- Turns a spindle's rotation into 50 mm of stem travel, and guides the stem's outer end.
- Datum: spindle axis, on the face of the ring that the nut is screwed to.
- Spindle: Tr10 x 2, left hand, stainless steel, greased.
- Ring: 37 mm across, with a recess of 15 mm, 5 mm deep. Three M3 threads on a 28 mm circle, with the housing's slot midway between two of them. After welding, the ring's angle may be up to 7° off. The ring carries a bellows, which must not be twisted.
- Housing: bore of 38.05 mm with a slot 8.05 mm wide, both before anodising. The coat brings them to 38 mm and 8 mm.
- An indicator pin with an M6 thread, 6.5 mm long, and a 7.9 mm shoulder runs in the slot; it seats 18 mm from the axis.
- End stops: a 12 mm disc on the ring side, a 22 mm collar on the other.
- Loads: 500 N in use; 3.8 kN against a stop.
- In air, up to 130 °C. 400 a year.

Bronze CuSn12 runs well on a greased stainless screw. The nut is turned from bar and tapped right through, which needs no relief inside.

- The body is 37.9 mm across and 10 mm thick, so it slides in the anodised housing with 0.1 mm of play.
- A boss, 14.95 mm across and 4.5 mm long, centres it in the ring and lengthens the thread to 14.5 mm.
- At the shut stop, a 10 to 12 mm ring of the boss bears 3,800 N / 34.6 mm² = 110 MPa. That is the most heavily loaded face, provided that the three screws are tightened to no more than 0.3 N·m.
- The three screw holes are slots, 4 mm between centres. At 14 mm radius they allow 8° either way, so the pin sets the angle and the ring is not twisted.
- The slots are counterbored 5 mm deep, so the screw heads stay 2 mm below the face that meets the collar.
- Across its slot, a 5.5 mm screw head bears on only 6.3 mm². The usual 1 N·m, or about 1.7 kN, would press 265 MPa on it and dent the bronze. At 0.3 N·m each screw clamps with about 500 N, or 79 MPa, which is three times its share of the 500 N in use.
- The pin's seat is a flat-bottomed pocket, which supports its shoulder.

The model, in OpenSCAD:

```openscad
// Drive nut. Guides the stem in the housing. Its slots take up 8 degrees either way of the welded ring, so the bellows is never twisted.

$fn = 96;

EDGE = 0.4;
PITCH = 1;  // ISO metric coarse, M6
RING_BORE = 15;
PIN_GAP = 0.2;
PIN_SLOT = 8;
PIN_SEAT = 18;
PIN_THREAD = 6;
PIN_TAP_DEPTH = 8;
PLAY = 0.1;
SLIP = 0.05;
TUBE_D = 50;
TUBE_BORE = 38;
SMALL_CLEAR = 3.4;
SMALL_HEAD_D = 6;
SCREW_D = 10;
NUT_T = 10;
NUT_BOSS = 4.5;
NUT_CIRCLE = 28;
NUT_SLOT = 4;
NUT_SUNK = 5;
PIN_L = TUBE_D / 2 + PIN_GAP - PIN_SEAT;
NUT_HOLES = [60, 180, 300];
eps = 0.01;

// A blind tapped hole down from z = 0, drilled three pitches deeper than its thread.
module tapped(size, depth) {
    run_out = 3 * PITCH;
    translate([0, 0, -depth - run_out])
        cylinder(d = size - PITCH, h = run_out + eps);
    translate([0, 0, -depth])
        cylinder(d = size, h = depth + eps);
}

module slot(length, width) {
    hull()
        for (y = [-length / 2, length / 2])
            translate([0, y]) circle(d = width);
}

module body() {
    r = (TUBE_BORE - PLAY) / 2;
    boss_r = (RING_BORE - SLIP) / 2;
    rotate_extrude()
        polygon([
            [SCREW_D / 2, -NUT_BOSS],
            [boss_r, -NUT_BOSS],
            [boss_r, 0],
            [r - EDGE, 0],
            [r, EDGE],
            [r, NUT_T - EDGE],
            [r - EDGE, NUT_T],
            [SCREW_D / 2, NUT_T]
        ]);
}

difference() {
    body();

    for (a = NUT_HOLES)
        rotate([0, 0, a]) translate([NUT_CIRCLE / 2, 0, 0]) {
            translate([0, 0, NUT_T - NUT_SUNK])
                linear_extrude(NUT_SUNK + eps) slot(NUT_SLOT, SMALL_HEAD_D);
            translate([0, 0, -eps])
                linear_extrude(NUT_T + eps) slot(NUT_SLOT, SMALL_CLEAR);
        }

    translate([PIN_SEAT, 0, NUT_T / 2]) rotate([0, 90, 0]) {
        cylinder(d = PIN_SLOT, h = PIN_L);
        tapped(PIN_THREAD, PIN_TAP_DEPTH);
    }
}
```
